The cable entry at the back of a wash-down robot's base needs a guard against trolleys, boots and direct jets; 300 are needed a year. Measure back from the base's rear face, up from the floor and sideways from the middle. The base's flat sides are 432 mm apart and free for 79 mm ahead of the rear face, with two M10 threads in each, 49 mm ahead of that face and 66 and 128 mm up. Connectors, a battery box and air fittings fill the rear face within 155 mm of the middle and from 55 to 175 mm up, and stand out to 40 mm. Their plugs and cables need about 200 mm more to bend. The guard may reach 300 mm back and 215 mm up, and must not hold water.

A guard that is knocked and hosed, but carries nothing, can be plain sheet. I use 4 mm S235: a strip, laser-cut and folded twice into a U, with a flat roof welded on it, then painted. The inside width of 432 mm slips over the base's sides, and the legs overlap them by 77 mm to reach the four M10 screws.

The rear wall's inner face stands 252 mm behind the base, which leaves about 210 mm beyond the connectors for plugs and bends. There is no floor, so water falls through and the cables leave under the wall. For work on the plugs or the battery, the four screws come out and the guard is drawn back over the cables.

Jets and boots set the roof and the depth of the wall. Without a roof, a jet could strike the connectors from above. They begin 55 mm above the floor, so a wall that ended at 118 mm would leave their lowest 63 mm open to a jet from behind, and the plugs to a boot. So the wall and the legs come down to 50 mm, and a level or falling jet that gets under them passes below the connectors. Under the guard, only a jet aimed upward from near the floor can still reach them.

The legs and wall rise to 206 mm and carry the roof, whose top is 210 mm up. The roof stops 15 mm behind the base's rear face, clear of the plate that carries the connectors. The slit of about 4 mm between them passes a thin sheet of water, but no full jet. The plate ends 16 mm short of each leg, though, and there the gap to the base is 15 mm wide: a slanting jet can still enter at these two corners and strike the outer connectors. The wall has no holes, for any within 155 mm of the middle could let a jet through to the connectors and fittings.

The legs and the wall are 156 mm high, with a level lower edge. The bends have a 4 mm inside radius, equal to the sheet. The roof is 440 mm wide and 241 mm long, and its rear corners follow the bends. It is welded with a spacer between the legs, for its seams would otherwise draw them in, and they would no longer slip over the base. The spacer is 434 mm long and sits at the legs' front ends: the roof keeps them from springing apart, so they need 2 mm of play for the paint and the base's scatter, which the screws then take up.

The part in FreeCAD (millimetres):

```python
"""Tray. x runs back, with the base's rear face at x = 414; y is measured from the middle, and z up from the floor."""

import FreeCAD as App
import Part
from FreeCAD import Vector

CLEARANCE = {10: 11}

TAIL_HALF = 216
TRAY, TRAY_FROM, TRAY_REAR, TRAY_TOP = 4, 335, 670, 206
TRAY_BOTTOM, ROOF_FROM = 50, 429  # just below the connectors, which begin at 55, and just behind the plate that carries them
TRAY_BOLTS = [(365, 66), (365, 128)]


def rounded_block(front, rear, half, bottom, top, radius):
    """A block across the middle whose upright rear edges are rounded."""
    block = Part.makeBox(rear - front, 2 * half, top - bottom, Vector(front, -half, bottom))
    corners = [
        e for e in block.Edges
        if abs(e.CenterOfMass.x - rear) < 1e-3 and abs(abs(e.CenterOfMass.y) - half) < 1e-3
    ]
    return block.makeFillet(radius, corners)


outer, inner = TAIL_HALF + TRAY, TAIL_HALF
tray = rounded_block(TRAY_FROM + 2, TRAY_REAR, outer, TRAY_BOTTOM, TRAY_TOP, 2 * TRAY)
tray = tray.cut(rounded_block(TRAY_FROM, TRAY_REAR - TRAY, inner, TRAY_BOTTOM - 1, TRAY_TOP + 1, TRAY))

# The roof, welded on the legs and the wall
roof = rounded_block(ROOF_FROM, TRAY_REAR, outer, TRAY_TOP, TRAY_TOP + TRAY, 2 * TRAY)
tray = tray.fuse(roof).removeSplitter()

# Each drill runs through both legs
holes = [
    Part.makeCylinder(CLEARANCE[10] / 2, 2 * outer + 2, Vector(x, -outer - 1, z), Vector(0, 1, 0))
    for x, z in TRAY_BOLTS
]
tray = tray.cut(holes)

result = tray
Part.show(result)
```
